- Catches a 400 g portion of fish pellets under a hopper, is weighed with it, then turns 180° and empties into the water. Light pellets weigh 0.65 kg per litre.
- Datum: the middle of its turning axis, which runs level along x.
- Drive side (−x): a servo's disc horn, 20 mm across, with its face at x = −68.4. It has two M3 threads 7 mm either side of the axis, and a 5.4 mm screw head stands 1.5 mm out of its middle.
- Other side (+x): an M5 shoulder screw, whose shoulder seats at x = 77.5.
- Room: the frame's cheeks stand 79.5 mm to each side. Behind, the frame's cross-piece begins 81 mm aft of the axis and 45 mm below it; a spout hangs 90 mm above. Below is an open chute, 146 mm wide inside; its mouth lies 77 mm under the axis and reaches from 114 mm ahead of it to 74 mm behind.
- Its own weight loads the scale, so keep it light.
- Damp, dusty feed; rinsed by hand. 10 a year.

400 g of light pellets fill 0.62 litre. I make the tray 130 mm wide, 50 mm deep and 150 mm long at the rim; inside it holds about 126 × 136 × 48 mm, or 0.8 litre, so a portion doesn't spill over.

The rim's corner sweeps √(75² + 25²) ≈ 79 mm. That clears the spout by 11 mm and the frame behind, √(81² + 45²) ≈ 93 mm away, by 14 mm; at the bottom it dips 2 mm into the chute, with 8 mm free on each side. The chute sets the length: upside down, the tray's inside ends 73 mm behind the axis and the chute 74 mm, so a longer tray would drop feed beside it. Towards the floor it shortens to 130 mm. The ends lean outwards and let damp feed slide off when it is upside down, and the corners are rounded.

PA12 sintered with 2 mm walls keeps it light and brings both hubs in one piece. The drive hub is 26 mm across and meets the horn, with a recess for its screw head. The horn's two screws go in from inside the tray. The other hub, 16 mm across, has a blind 6 mm hole for a threaded M5 insert and ends at the shoulder's seat.

The model, in FreeCAD:

```python
"""Bucket."""

import math

import FreeCAD as App
import Part
from FreeCAD import Vector

SIDES = (-1, 1)
CLEAR = {3: 3.4, 4: 4.5, 5: 5.5}  # clearance holes, ISO 273

SERVO_EAR_T = 2.5
HORN_TOP = 16.6
HORN_HOLE_R = 7
HORN_SCREW_D = 5.4
HORN_HOLES = [(s * HORN_HOLE_R, 0) for s in SIDES]
BUCKET_W = 130
BUCKET_L = 150
BUCKET_H = 50
BUCKET_FOOT = 130
BUCKET_WALL = 2
BUCKET_R = 8
CRADLE_X = 82.5
BUCKET_HORN_X = HORN_TOP - SERVO_EAR_T - CRADLE_X
PIVOT_X = 77.5


def rounded_rectangle(width, length, radius, z):
    x, y = width / 2, length / 2
    cx, cy = x - radius, y - radius
    m = radius * math.sqrt(0.5)
    edges = [
        Part.LineSegment(Vector(-cx, -y, z), Vector(cx, -y, z)),
        Part.Arc(Vector(cx, -y, z), Vector(cx + m, -cy - m, z), Vector(x, -cy, z)),
        Part.LineSegment(Vector(x, -cy, z), Vector(x, cy, z)),
        Part.Arc(Vector(x, cy, z), Vector(cx + m, cy + m, z), Vector(cx, y, z)),
        Part.LineSegment(Vector(cx, y, z), Vector(-cx, y, z)),
        Part.Arc(Vector(-cx, y, z), Vector(-cx - m, cy + m, z), Vector(-x, cy, z)),
        Part.LineSegment(Vector(-x, cy, z), Vector(-x, -cy, z)),
        Part.Arc(Vector(-x, -cy, z), Vector(-cx - m, -cy - m, z), Vector(-cx, -y, z)),
    ]
    return Part.Wire([e.toShape() for e in edges])


def tray(wall):
    profiles = []
    for z, length in ((wall - BUCKET_H / 2, BUCKET_FOOT), (BUCKET_H / 2, BUCKET_L)):
        profiles.append(
            rounded_rectangle(BUCKET_W - 2 * wall, length - 2 * wall, BUCKET_R - wall, z)
        )
    return Part.makeLoft(profiles, True, True)


bucket = tray(0)
for side, diameter, end in ((-1, 26, -BUCKET_HORN_X), (1, 16, PIVOT_X)):  # hubs for the horn and the pivot
    hub = Part.makeCylinder(
        diameter / 2, end - BUCKET_W / 2 + 1, Vector(side * end, 0, 0), Vector(-side, 0, 0)
    )
    bucket = bucket.fuse(hub)
bucket = bucket.removeSplitter()
bucket = bucket.cut(tray(BUCKET_WALL))

bucket = bucket.cut(
    Part.makeCylinder(HORN_SCREW_D / 2 + 0.3, 2, Vector(BUCKET_HORN_X, 0, 0), Vector(1, 0, 0))
)
for y, _ in HORN_HOLES:
    bucket = bucket.cut(
        Part.makeCylinder(CLEAR[3] / 2, 10, Vector(BUCKET_HORN_X, y, 0), Vector(1, 0, 0))
    )
bucket = bucket.cut(
    Part.makeCylinder(6 / 2, 11, Vector(PIVOT_X, 0, 0), Vector(-1, 0, 0))  # M5 insert
)

result = bucket.removeSplitter()
Part.show(result)
```
